A tracked slope mower of 140 kg has two lengthwise frame rails, 50 mm high and 552 mm apart between their inner faces. We need the cross member that ties their front ends, level with them top and bottom. Measure x from its middle, positive to the right as seen from the front. A 10 mm thick flat bar is welded across its front face at mid-height and is then tapped right through, M10, at x = -199 and x = 159, so the tap needs room behind. On its top, at x = ±245, sit the front arms of the roll cage, each held by an upright M8 bolt that passes right through the member and is fully tightened. If the mower is lifted by its nose, up to 690 N can act at mid-span. It lives in mud and rain; 500 are needed a year.

This is a short beam between two rails, so box tube matching their height does the job: 50 × 30 × 2 in S235, sawn square to 552 mm and welded in. With 690 N at mid-span the bending stress is 690 × 552 / 4 / 3,730 mm³ = 26 MPa.

The upright bolts would crush a 2 mm wall tube. At x = ±245 the top wall therefore has a 14.5 mm hole that lets in a 14 mm sleeve, while the bottom wall has only a 9 mm hole. The sleeve stands on the bottom wall and takes the clamping force.

The front wall has two 11 mm holes behind the bar's threads, so the M10 tap can run right through. They lie at mid-height, where vertical bending stresses the wall least. All the holes are plain drilling on stock tube.

The part in build123d (millimetres):

```python
"""Front member."""

from build123d import *

CLEAR = {3: 3.4, 4: 4.5, 5: 5.5, 6: 6.6, 8: 9, 10: 11}  # clearance holes
TUBE_H, TUBE_W, TUBE_WALL, TUBE_R = 50, 30, 2, 5
RAIL_X = 291
RAIL_IN = RAIL_X - TUBE_W / 2
SLEEVE_HOLE = {8: 14.5, 10: 18.5}
BEAM_BOLTS = (-332, -199, 159, 332)
SEAT_X = 245
Y = Vector(0, 1, 0)
Z = Vector(0, 0, 1)
SIDES = (-1, 1)
CUT = Mode.SUBTRACT


def at(x, y, z, way=Z, across=None):
    """A place whose z axis points along way."""
    return Plane(origin=(x, y, z), x_dir=across, z_dir=way).location


def box_tube(width, height, wall, radius, length):
    """A length of rectangular tube along x, width along y."""
    with BuildPart() as tube:
        with BuildSketch(Plane.YZ):
            RectangleRounded(width, height, radius)
            RectangleRounded(width - 2 * wall, height - 2 * wall, radius - wall, mode=CUT)
        extrude(amount=length / 2, both=True)
    return tube.part


with BuildPart() as member:
    add(box_tube(TUBE_W, TUBE_H, TUBE_WALL, TUBE_R, 2 * RAIL_IN))
    with Locations(*[(s * SEAT_X, 0, TUBE_H / 2) for s in SIDES]):
        Hole(CLEAR[8] / 2)
        Hole(SLEEVE_HOLE[8] / 2, 2 * TUBE_WALL)
    with Locations(*[at(x, -TUBE_W / 2, 0, -Y) for x in BEAM_BOLTS[1:3]]):
        Hole(CLEAR[10] / 2, 2 * TUBE_WALL)  # room for the tap that runs through the flat bar

result = member.part
```
